- One of three legs of a folding floor stand for lights. All distances are from its hinge.
- Hinge: 4 mm rivet through a fork 17 mm wide; the fork's root is 21 mm away. In use the hinge is 344 mm above the floor and the leg leans 41.5 degrees from plumb. Under a steeply tilted lamp the legs are set 25 degrees wider, at 66.5 degrees.
- Brace: a second 4 mm rivet, parallel to the first, 91 mm down the leg. Its two strips lie 17 mm apart, one on each side.
- A soft cap closes the lower end and adds 3 mm to the length.
- Swings 139 degrees to stand upright beside the column.
- Floor load: 15 N at the foot, or 45 N if a knock puts everything on one leg.
- Should be light; the stand is carried about.
- 300,000 a year.

The worst section is at the brace, since the leg beyond it is a cantilever. The foot is 234 mm out from there at the usual spread and 328 mm at the wide one, so a 45 N knock gives 10.5 N m or 14.8 N m.

A round steel tube of 16 mm with a 0.5 mm wall has a section modulus of 91 mm³, so it sees 115 MPa, about half the yield of S235, and 162 MPa at the wide spread, about 70% of it. It weighs 87 g. The diameter leaves 1 mm in the 17 mm fork for paint and free movement.

The tube is 457 mm long: 450 mm below the hinge, where the cap takes over, and 7 mm above it. This short tail leaves 4.9 mm of metal beyond the hole, and its corners swing at 10.6 mm radius, clear of the fork's root.

Both rivet holes are 4.2 mm and go straight through. They lie on the neutral axis of the bending, so they cost little strength. The tube is sawn, drilled in a jig that keeps the holes parallel, and painted.

CAD program (FreeCAD, mm):

```python
"""Leg. The origin is on the hinge's axis, and z runs down the leg to the foot."""

import FreeCAD as App
import Part
from FreeCAD import Vector

RIVET_HOLE = 4.1
LEG_D = 16
LEG_LEN = 453
LEG_TAIL = 7
LEG_WALL = 0.5
PLUG_HEAD = 3
BRACE_AT = 91

length = LEG_TAIL + LEG_LEN - PLUG_HEAD
bottom = Vector(0, 0, -LEG_TAIL)
leg = Part.makeCylinder(LEG_D / 2, length, bottom).cut(
    Part.makeCylinder(LEG_D / 2 - LEG_WALL, length, bottom)
)
rivet_holes = [
    Part.makeCylinder(RIVET_HOLE / 2 + 0.05, 2 * LEG_D, Vector(0, -LEG_D, z), Vector(0, 1, 0))
    for z in (0, BRACE_AT)
]

result = leg.cut(rivet_holes)
Part.show(result)
```
